This corner post stands at the front of a balance's glass draught shield, left and right, so we need 5,000 a year. It holds the front pane, guides the side door's front edge when shut, and ties the housing to the roof rail 230 mm above.

Housing and rail each have a 4.5 mm hole on one vertical line; take that line as datum. The fixed front pane is 3 mm glass, from 0.3 to 3.3 mm in front of the line, and its edge ends 4.3 mm inboard. The side door, also 3 mm, runs 0.5 to 3.5 mm outboard. It must come to rest with its edge 4.5 mm behind the line, against a push of 3 N.

At the top end a roof skirt leaves 7.3 mm outboard and 6.3 mm in front, with an inside corner of about R7. Users see the post and wipe it.

Everything this post does is the same along its height, so one extruded section in 6063 aluminium does it. It is sawn to 230 mm, tapped and anodised.

The section is 14.5 x 14 mm. Two grooves, 3.6 mm wide and 3.5 mm deep, give the glass 0.3 mm of play on each face. One opens inboard for the pane. The other opens rearward, and its floor is the door's stop.

A 3.3 mm port runs the full length on the datum line. That is the tapping size for M4, so the ends need no drilling, only 12 mm of thread each. At least 2 mm of metal stays between thread and grooves.

The outer front corner has a 9 mm radius; a square one would hit the roof skirt's rounded corner. Turned end for end, the same piece fits the other side.

CAD program (build123d, mm):

```python
"""Front post, as it stands on the right. The datum line is at x = 82.5, y = -78; x runs outboard, y rearward, and z up from the post's lower end."""

from build123d import *

UP = (0, 0, 1)
ON_BASE = (Align.CENTER, Align.CENTER, Align.MIN)
FLOOR_Z = 95
GLASS, PLAY = 3, 0.3
DOOR_X = 83
DOOR_Y = (-73.5, 94)
FRONT_PANE_Y = -81.3
PANE_LAP = 3.2
FRONT_POST, FRONT_PORT = (75, -84, 89.5, -70), (82.5, -78)
POST_TOP = 325
POST_THREAD = 12


def rounded(points):
    """A face from corners (x, y) or (x, y, radius)."""
    with BuildSketch() as sketch:
        with BuildLine():
            Polyline([p[:2] for p in points], close=True)
        make_face()
        for x, y, radius in (p for p in points if len(p) > 2):
            fillet(sketch.vertices().sort_by_distance((x, y, 0))[0], radius)
    return sketch.sketch


def front_post_section():
    x0, y0, x1, y1 = FRONT_POST
    pane, door = (FRONT_PANE_Y - PLAY, FRONT_PANE_Y + GLASS + PLAY), (DOOR_X - PLAY, DOOR_X + GLASS + PLAY)
    root = x0 + PANE_LAP + PLAY
    return [
        (x0, y0, 0.5), (x1, y0, 9), (x1, y1, 0.5), (door[1], y1, 0.4), (door[1], DOOR_Y[0]), (door[0], DOOR_Y[0]), (door[0], y1, 0.4),
        (x0, y1, 3), (x0, pane[1], 0.4), (root, pane[1]), (root, pane[0]), (x0, pane[0], 0.4),
    ]


section = front_post_section()
port = FRONT_PORT

length = POST_TOP - FLOOR_Z
with BuildPart() as piece:
    with BuildSketch():
        add(rounded(section))
        with Locations(port):
            Circle(1.65, mode=Mode.SUBTRACT)
    extrude(amount=length, dir=UP)
    with Locations([(*port, z) for z in (0, length - POST_THREAD)]):
        Cylinder(2, POST_THREAD, align=ON_BASE, mode=Mode.SUBTRACT)

result = piece.part
```
